A controller in a cabinet door has push keys that are worked from outside, and dust and splashes must not get in round them (IP54). Each key sits over its own tactile switch, 5 mm high, on a circuit board.

Datum: the board's front face, on the switch's axis. The bezel's underside lies 7.5 mm in front and its outer face 10 mm. The hole through it is 13.5 mm across. Behind the hole, a round well reaches back to the board; its bore tapers from 16.7 mm at the board to 16.5 mm at the bezel. The key goes in from behind, and the board then closes the well.

It should be felt by a finger without standing far out, return by itself, and never rest on the switch. A finger must not be able to pull it out. Plant room up to 40 °C. Each panel takes 11, so 11,000 a year, plus 2,000 of the same shape in a second colour.

Seal, return spring and button can be one piece if the material is soft, so the key is pressed in silicone.

The foot is the seal. At 17.1 mm across it is 0.2 mm larger all round than the well at the board, and it is 0.3 mm too long, so the board pushes on it as the controller closes. Nothing stands over the foot in the well, so the push goes up through the skirt and holds the head against the bezel. The foot stays still while the key moves.

Above it a sloping skirt, 0.4 mm thick, rolls in under the finger and pushes the key back. The foot's bore is 15 mm, as wide as the skirt's inside where they meet, so the mould's core draws straight out. A 4 mm stem in the middle ends 5.3 mm above the board, which leaves 0.3 mm to the switch at rest.

A thicker skirt is too stiff to roll. At 1 mm it is a steep ring with a section of some 45 mm² and a height of 2.5 mm. In silicone of 50 Shore A (about 2.5 MPa) that takes roughly 30 N for each millimetre, even allowing for its slope. With the 0.3 mm that the board has already pushed in, the head needs nearly 20 N to reach the switch, and a finger would dent its top instead. At 0.4 mm over its whole slope it folds at about 3 N. The board's 0.3 mm already brings it to that point, so the finger meets about 3 N from the start, and then the switch.

The head is 13 mm across, with 0.25 mm of play all round in the bezel, and stands 1 mm proud. Behind the bezel it widens to 14.2 mm, more than the hole, so it can't be pulled out. The space round the stem is hollow, and the head's top is 2.5 mm thick.

The part in CadQuery (millimetres):

```python
"""Key. A silicone key. Its foot seals in the bezel's well and stays there while the skirt rolls in and the stem presses the switch under it."""

import cadquery as cq

WALL = 2.5
BEZEL_H = 9
CTRL_BOARD_Z = -1
KEY_D, KEY_SWITCH_H = 13, 5.3  # the stem ends just over a tactile switch of 5
KEY_FOOT, KEY_SKIRT, KEY_STEM, KEY_RIM, KEY_PRESS = (7.5, 8.55, 1.5), (0.4, 4), 4, 0.6, 0.3  # the foot's radii and height; the skirt's thickness and height

under, r = BEZEL_H - WALL - CTRL_BOARD_Z, KEY_D / 2
top, (inner, outer, seal), (t, skirt) = under + WALL + 1, KEY_FOOT, KEY_SKIRT
hollow = [(0, KEY_SWITCH_H), (KEY_STEM / 2, KEY_SWITCH_H), (KEY_STEM / 2 + 0.2, top - WALL), (r - 1.8, top - WALL), (r - 1.5, skirt)]
foot = [(r + KEY_RIM - t, skirt), (inner, seal), (inner, -KEY_PRESS), (outer, -KEY_PRESS), (outer, seal), (inner + t, seal), (r + KEY_RIM, skirt)]
head = [(r + KEY_RIM, under), (r, under), (r, top - KEY_RIM), (r - KEY_RIM, top), (0, top)]

result = cq.Workplane("XZ").polyline(hollow + foot + head).close().revolve(360, (0, 0, 0), (0, 1, 0))
```
